- Job: close the right side of a 202 mm high bench instrument module and hide its steel case. It comes off for service without tools once the top cover is off.
- Datum: x from the module's rear edge, y from its mid-plane to the right, z from under its feet.
- Base below: a 2.5 mm wall, outer face at y 162.5, top edge at z 18. Vents 4 mm wide and 5 mm deep cut this edge every 7.8 mm from x 24 to 309.
- Top cover above: a 2.5 mm skirt, outer face at y 162.5, lower edge at z 186.5. It is lowered on after the panel.
- Steel case inside: flat side at y 156.5. Lid tabs with screw heads reach y 160 at x 112 to 128 and 292 to 308, above z 172. The lid's folded edge reaches y 157.6 above z 189.5.
- Front cover: begins at x 415.4, with its side at y 172.5; the two must look flush.
- Loads: handling only.
- Environment: laboratory, occasional solvent splashes; flame class V0.
- 2,000 a year.

The panel must hang between base and top cover without screws. I make it a shallow tray, 415 x 168.3 mm and 9.8 mm deep, moulded in PC-ABS V0 with a 2.5 mm skin. The flanges have 5° of draft and the front end is open toward the front cover.

Three lips along each long edge hold it. Each reaches 3 mm inward, past the neighbour's 2.5 mm wall, and then 2.5 mm up or down behind it. The middle lower lip, at x 200 to 220, lies across the base's vents; it hooks behind three of the lands between them, about 9 mm of wall in all. A nib on each lip ends 0.2 mm from the steel case, so the lip cannot spring inward off the wall.

To unhook, the panel must rise by 2.5 mm. The fitted top cover leaves it 0.2 mm, so that cover is the lock. The lips stand clear of the lid's tabs, and the upper nibs can rise 3.5 mm before they meet the lid's edge.

All features open along y, so the mould needs no slides. The rear flange has a small land for the gate and seven notches; a 40 mm slit frees a strip at the lower rear corner. The strip has no barb and no neighbour to catch on, so it holds nothing; the lips alone hold the panel. The slit only lets splashes through the skin, so it and the cut in the flange beside it must be left out before the mould is made.

The part in CadQuery (millimetres):

```python
"""Sampler right panel."""

import cadquery as cq

LENGTH, HALF, CORE = 415, 172.5, 162.5  # side panel's length; half widths over the side panels and over the base and top cover
TALL = 202  # module height with feet
WALL, PLAY, DRAFT = 2.5, 0.2, 1
BASE_TOP = 18
TOP_BAND = 15.5
CLIP_SLIT, CLIP_HEIGHT = (3.6, 4.8), 40
TOP_LIPS = [(3.4, 20), (200, 220), (392, 411.6)]
BASE_LIPS = [(9, 22), (200, 220), (380, 392)]
REAR_NOTCHES = 7
REAR_NOTCH_PITCH = 8
CASE_HALF = 156.5


def block(x, y, z, draft=0):
    """A box; along y it runs from the first value to the second, narrowing by the draft."""
    return (
        cq.Workplane("XZ", origin=(sum(x) / 2, y[0], sum(z) / 2))
        .rect(abs(x[1] - x[0]), abs(z[1] - z[0]))
        .extrude(y[0] - y[1], taper=draft)
    )


RIM = CORE + PLAY  # where the side panels' flanges end
SKIN = HALF - WALL  # their inner face


def side_shell(x, z):
    """A right panel: a shallow tray whose flanges point to the case, open at its front end."""
    length = x[1] + 9 - x[0]
    profile = cq.Sketch().rect(length, z[1] - z[0]).vertices().fillet(2.5)
    return (
        cq.Workplane("XZ", origin=(x[0] + length / 2, RIM, sum(z) / 2))
        .placeSketch(profile)
        .extrude(RIM - HALF, taper=5)
        .edges(">Y")
        .fillet(1)
        .cut(block((x[0] + WALL, x[1] + 20), (RIM, SKIN), (z[0] + WALL, z[1] - WALL), draft=5))
        .cut(block((x[1], x[1] + 30), (RIM - 5, HALF + 1), (z[0] - 20, z[1] + 20)))
    )


def lips(body, places, z, way):
    """Tabs that hook behind the rim of the base (way -1) or the skirt of the top cover (way 1)."""
    for x in places:
        body = (
            body.union(block(x, (RIM, RIM - 3), (z, z - way * WALL)))
            .union(block((x[0] + 0.4, x[1] - 0.4), (RIM - 3, RIM - 4.8), (z + way * WALL, z - way * 2.1), draft=2))
            .union(block((x[0] + 3, x[1] - 3), (RIM - 4.8, CASE_HALF + PLAY), (z - way * 0.3, z - way * 1.8), draft=2))
        )
    return body


height = TALL

z = (BASE_TOP, height - TOP_BAND - PLAY)
middle = sum(z) / 2

panel = side_shell((0, LENGTH), z)
panel = panel.cut(block((CLIP_SLIT[0], 8.5), (RIM - 0.1, SKIN), (z[0] - 1, z[0] + 5), draft=DRAFT))  # parts the lower flange beside the slit
panel = panel.cut(block(CLIP_SLIT, (HALF, SKIN - 0.1), (z[0] - 1, z[0] + CLIP_HEIGHT)))
panel = panel.union(block((0, 1), (RIM, RIM + 2), (middle - 8, middle + 8)))  # land for the gate
for k in range(REAR_NOTCHES):
    level = z[1] - 10 - REAR_NOTCH_PITCH * k
    panel = panel.cut(block((-1, CLIP_SLIT[0] - 0.4), (RIM, RIM + 5), (level - 2.75, level + 2.75), draft=DRAFT))
panel = lips(panel, TOP_LIPS, z[1], 1)
panel = lips(panel, BASE_LIPS, z[0], -1)

result = panel
```
